- Closes the top of a clear canister that holds dry ice cream toppings.
- Canister: upright tube of stock acrylic, nominally 60 mm outside and 56 mm inside, with a plain sawn end. Its bore is left as bought.
- Three canisters stand in a row, 70 mm apart between axes.
- Staff lift the lid with one hand at each refill, and wash it daily in warm water.
- It only has to keep dust and insects out; there is no pressure. It should stay in place when the canister is carried.
- It touches food.
- Three in each machine, 900 a year.

A plain plug with a rim needs no seal, thread or catch. I turn it from solid food grade acetal in two chuckings, which leaves no hollow for crumbs or water.

The plug is 55 mm in diameter and 8 mm deep. That leaves 0.5 mm a side in a 56 mm bore. Stock tube's bore can come out some 0.5 mm small, and the lid still drops freely into one of 55.5 mm, with 0.25 mm a side. A closer plug, with 0.2 mm a side in the 56 mm bore, would be 0.1 mm too big to go in there. The plug's depth keeps it in when the canister is tilted a little. A 1 mm chamfer leads it into the sawn tube.

The rim is 62 mm across and 5 mm thick. It covers the tube's edge and stands 1 mm proud all round, so fingertips can lift it. Neighbouring rims stay 8 mm apart. The top edge is chamfered by 1 mm for the hand. Solid, the lid weighs about 48 g, and rests in place by its own weight.

CAD program (OpenSCAD, mm):

```openscad
// Canister lid.

$fn = 96;

TUBE_WALL = 2;
CANISTER_D = 60;
CANISTER_BORE = CANISTER_D - 2 * TUBE_WALL;

// The canister lid's plug from below, and its chamfer from above.
module canister_lid() {
    plug = CANISTER_BORE / 2 - 0.5;  // stock tube's bore can be 0.5 under size
    rim = CANISTER_D / 2 + 1;

    rotate_extrude()
        polygon([
            [0, -8], [plug - 1, -8], [plug, -7], [plug, 0],
            [rim, 0], [rim, 4], [rim - 1, 5], [0, 5]
        ]);
}

canister_lid();
```
